A fishing reel's drag lever sweeps 71° to either side of upright. It needs a visible track that steadies its head, carries its end stops and traps a sprung button.

Positions are radius from the lever's axis and angle from upright, forward positive.
- Fixings: M2.5 screws into the side plate at 31 mm, ±85°, each also holding a 7 mm stop post, and at 32 mm, −35°. Spacers put the track 3 mm above the plate.
- Lever head: a slot 2.6 mm high that takes the track. Its hook reaches under the rim from radius 37.2 mm, and the slot ends at 42.5 mm.
- Button: 14 × 7 mm with round ends, long side across the radius, at 32.5 mm, +23°. Its 17 × 7.6 mm skirt must stay below.
- The plate has a raised boss, 55 mm across, centred 15 mm below the axis.
- The lever can push the button sideways with 157 N.
- Salt spray, on show. 3,000 a year.

All the functions lie in one plane, so a flat arc does the job. I laser cut it from 2 mm 316 stainless and polish it, since it is seen and splashed. In the lever's 2.6 mm slot, 2 mm leaves 0.3 mm on each face.

The arc runs from 25.5 to 38.5 mm radius. The outer edge gives the lever's hook 1.3 mm to hold under, and the rounded ends stay 2.5 mm clear of the raised boss.

The button's opening is 14.4 × 7.4 mm: 0.2 mm of play all round, while the skirt catches by 1.3 mm at each end. The narrowest metal beside the opening is about 2.1 mm outside and 3.3 mm inside, so 157 N pulls at only some 15 MPa.

The end screws pass through plain 2.8 mm holes under the posts. The third is countersunk, because the lever passes 0.3 mm above it.

The part in FreeCAD (millimetres):

```python
"""Quadrant."""

from math import cos, radians, sin
import FreeCAD as App
import Part
from FreeCAD import Vector

SMALL_HOLE_D = 2.8
QUADRANT_T = 2
QUADRANT_R = 32
QUADRANT_W = 13
STOP_R = 31
STOP_ANGLE = 85
MID_ANGLE = -35
COUNTERSINK_D = 5.2
BUTTON_R = 32.5
BUTTON_ANGLE = 23
BUTTON_L = 14
BUTTON_W = 7


def clock(r, angle):
    """A point at an angle from upright, forward counting as positive."""
    return Vector(r * sin(radians(angle)), r * cos(radians(angle)), 0)


QUADRANT_SCREWS = [clock(STOP_R, STOP_ANGLE), clock(STOP_R, -STOP_ANGLE), clock(QUADRANT_R, MID_ANGLE)]
BUTTON = clock(BUTTON_R, BUTTON_ANGLE)

r_out = QUADRANT_R + QUADRANT_W / 2
r_in = QUADRANT_R - QUADRANT_W / 2

end_left = clock(QUADRANT_R, -STOP_ANGLE) + clock(QUADRANT_W / 2, -STOP_ANGLE - 90)
end_right = clock(QUADRANT_R, STOP_ANGLE) + clock(QUADRANT_W / 2, STOP_ANGLE + 90)
outline = Part.Wire([
    Part.Arc(clock(r_out, STOP_ANGLE), Vector(0, r_out, 0), clock(r_out, -STOP_ANGLE)).toShape(),
    Part.Arc(clock(r_out, -STOP_ANGLE), end_left, clock(r_in, -STOP_ANGLE)).toShape(),
    Part.Arc(clock(r_in, -STOP_ANGLE), Vector(0, r_in, 0), clock(r_in, STOP_ANGLE)).toShape(),
    Part.Arc(clock(r_in, STOP_ANGLE), end_right, clock(r_out, STOP_ANGLE)).toShape(),
])
quadrant = Part.Face(outline).extrude(Vector(0, 0, QUADRANT_T))

slot_r = (BUTTON_W + 0.4) / 2
slot_x = (BUTTON_L + 0.4) / 2 - slot_r
slot_outline = Part.Wire([
    Part.LineSegment(Vector(-slot_x, -slot_r, 0), Vector(slot_x, -slot_r, 0)).toShape(),
    Part.Arc(Vector(slot_x, -slot_r, 0), Vector(slot_x + slot_r, 0, 0), Vector(slot_x, slot_r, 0)).toShape(),
    Part.LineSegment(Vector(slot_x, slot_r, 0), Vector(-slot_x, slot_r, 0)).toShape(),
    Part.Arc(Vector(-slot_x, slot_r, 0), Vector(-slot_x - slot_r, 0, 0), Vector(-slot_x, -slot_r, 0)).toShape(),
])
slot = Part.Face(slot_outline).extrude(Vector(0, 0, QUADRANT_T))
slot.Placement = App.Placement(BUTTON, App.Rotation(Vector(0, 0, 1), -BUTTON_ANGLE))
quadrant = quadrant.cut(slot)

for screw in QUADRANT_SCREWS:
    quadrant = quadrant.cut(Part.makeCylinder(SMALL_HOLE_D / 2, QUADRANT_T, screw))

countersink_h = (COUNTERSINK_D - SMALL_HOLE_D) / 2
for screw in QUADRANT_SCREWS[2:]:
    quadrant = quadrant.cut(Part.makeCone(
        SMALL_HOLE_D / 2, COUNTERSINK_D / 2, countersink_h,
        screw + Vector(0, 0, QUADRANT_T - countersink_h),
    ))

result = quadrant
Part.show(result)
```
